- Closes the underside of a cup below a drone's motor, and carries the speed controller inside. Datum: the motor's axis, x outward along the arm, mm.
- The cup's flat underside is a 42 circle that runs into a neck 26.4 wide toward the arm, with 15 radii between them. The neck steps downward at x = −33.
- Four M2 threads, 5 deep, at radius 18.4 on the diagonals.
- The controller, 30 × 17 and 9 g, is fixed to the inner face with thermal tape. It passes up to 16 A, and its heat must leave through this part into the rotor's downwash.
- It comes off for repair.
- 800 a year, used outdoors.

Heat decides the material. A plastic cover would insulate the controller, while aluminium spreads its heat over some 17 cm² of outer face in the downwash. 5052-H32 sheet, 1.52 mm thick, is stiff enough for a 9 g board and needs no ribs or folds.

The part is a flat laser-cut blank. Its outline repeats the cup's, 42 mm circle, neck and 15 mm radii, so the edges lie flush. It ends at x = −32.6, which leaves 0.4 mm to the step in the neck.

The four holes are 2.4 mm, enough to take up the spread between cut holes and tapped ones. They keep 1.4 mm of metal to the edge. An M2 × 5 screw then has 3.5 mm in its thread and cannot reach the bottom. The blank is tumbled to take off the cut edge, then anodised.

CAD program (build123d, mm):

```python
"""Cup cover. Closes the cup and spreads the speed controller's heat."""

import math
from build123d import *

CLEAR = {2: 2.4, 2.2: 2.5, 2.5: 2.8, 3: 3.4, 4: 4.3}
CUP_D = 42
NECK_W = 26.4
NECK_BLEND = 15
NECK_UNDER_X = -33
COVER_T = 1.52
COVER_SCREW_R = 18.4
UP = (0, 0, 1)
ON_BASE = (Align.CENTER, Align.CENTER, Align.MIN)


def polar(radius, angle, across=0):
    c, s = math.cos(math.radians(angle)), math.sin(math.radians(angle))
    return (radius * c - across * s, radius * s + across * c)


COVER_SCREWS = [polar(COVER_SCREW_R, a) for a in (45, 135, 225, 315)]


def drill_plate(holes, thickness):
    for d, places in holes.items():
        with Locations(*places):
            Cylinder(d / 2, thickness, align=ON_BASE, mode=Mode.SUBTRACT)


def keyhole(start):
    """The cup with its neck, which begins at x = start."""
    with BuildSketch(mode=Mode.PRIVATE) as plan:
        Circle(CUP_D / 2)
        with Locations((start / 2, 0)):
            Rectangle(-start, NECK_W)
        fillet(plan.vertices().filter_by(lambda v: start + 1 < v.X < 0), NECK_BLEND)
    return plan.sketch


with BuildPart() as cover:
    extrude(keyhole(NECK_UNDER_X + 0.4), COVER_T, dir=UP)
    drill_plate({CLEAR[2]: COVER_SCREWS}, COVER_T)

result = cover.part
```
